The upper and lower skins of a small aircraft's outer wing meet edge to edge at the leading edge. They are 0.8 mm plastic and can't be joined on their edges alone. Design what backs that seam, so that it survives knocks in a van.

Measure from the leading edge at the panel's root; heights are from the seam plane.
- The edge is straight and the ribs reach out to 951 mm.
- Skins' inner faces, 6 mm behind the edge: 8.5 above and 5.8 below at the root; 7.0 above and 4.7 below at the outer end.
- The same, 1.2 mm behind the edge at the outer end: 1.8 above, 1.3 below.
- Rib fronts: 6.1 mm behind the edge.

Both skins and all eight ribs are bonded to it. Keep it light. We build 200 a year.

Spruce is light, takes epoxy well and comes straight-grained in metre lengths, so this is a sawn strip 951 mm long with square ends.

The room tapers along the span, but a tapered strip would need its angles reset along the cut. I give it one section throughout, sized for the narrow outer end: about 11.4 mm high at the back, under 3 mm at the front and 4.8 mm deep. All six faces are flat, so a saw can make them.

At the root this leaves up to about 1.6 mm above the strip and 1.2 mm below. Thickened epoxy fills the gap and beds both skins. The back face stops 6 mm behind the edge, 0.1 mm clear of the ribs, which are glued to it.

CAD program (FreeCAD, mm):

```python
"""Panel nose strip."""

import math
import FreeCAD as App
import Part
from FreeCAD import Vector

SKIN = 0.8
BOND = 0.12
LINING = SKIN + BOND
PLY = 3
NOSE_STRIP = 6  # from a leading edge to the back of the spruce strip on which two skins meet, bedded in thickened epoxy
INCIDENCE = 2.2
CHORD, TIP_CHORD, TIP_SWEEP = 368, 246, 43
THICKNESS, CAMBER, CREST = 0.13, 0.035, 0.4  # of the chord
FLAT_FROM = 0.22  # the underside is flat and level from here aft
PANEL = 991
PANEL_RIBS = (PLY / 2, 73.6, 255, 348, 490, 650, 800, 950)  # the ribs' middles, from the panel's root
SIDES = (-1, 1)  # left, right


def tan(a):
    return math.tan(math.radians(a))


def naca(s, thickness):
    return 5 * thickness * (0.2969 * math.sqrt(s) - 0.126 * s - 0.3516 * s**2 + 0.2843 * s**3 - 0.1036 * s**4)


def wing_foil(y=0):
    """The section at y from the root of an outer panel; the centre wing has that of the root."""
    chord, nose = CHORD + (TIP_CHORD - CHORD) * y / PANEL, TIP_SWEEP * y / PANEL

    def point(t, side):
        s = t * t
        if side > 0:
            camber = CAMBER * (1 - ((s - CREST) / (CREST if s < CREST else 1 - CREST)) ** 2)
            return nose + chord * s, chord * (camber + naca(s, THICKNESS)) + SKIN * s
        return nose + chord * s, -(chord * tan(INCIDENCE) * (1 - s) + SKIN) * math.sqrt(1 - max(1 - s / FLAT_FROM, 0) ** 3)

    return point


def inside(foil, t, side, inset):
    (x, z), (x1, z1) = foil(t, side), foil(t + 1e-5, side)
    step = math.hypot(x1 - x, z1 - z)
    return (x + side * inset * (z1 - z) / step, z - side * inset * (x1 - x) / step) if t else (x + inset, 0)


def foil_t(foil, x, side, inset):
    low, high = 0, 1
    for _ in range(30):
        low, high = ((low + high) / 2, high) if inside(foil, (low + high) / 2, side, inset)[0] < x else (low, (low + high) / 2)
    return low


def height(foil, x, side, inset=0):
    return inside(foil, foil_t(foil, x, side, inset), side, inset)[1]


PANEL_SPAR_END = PANEL_RIBS[-1] + PLY / 2


def even_strip(section, length):
    """A sawn strip along y, square at both ends, with its origin halfway along."""
    points = [Vector(x, -length / 2, z) for x, z in section]
    profile = Part.Face(Part.makePolygon(points + points[:1]))
    return profile.extrude(Vector(0, length, 0))


def nose_section(foil):
    nose = foil(0, 1)[0]
    depths = (LINING + 0.3, NOSE_STRIP / 2, NOSE_STRIP)
    return [(x, height(foil, nose + x, side, LINING)) for side in SIDES for x in depths[::-side]]


PANEL_NOSE_Y = (0.5, PANEL_SPAR_END)

result = even_strip(nose_section(wing_foil(PANEL_SPAR_END)), PANEL_NOSE_Y[1] - PANEL_NOSE_Y[0])
Part.show(result)
```
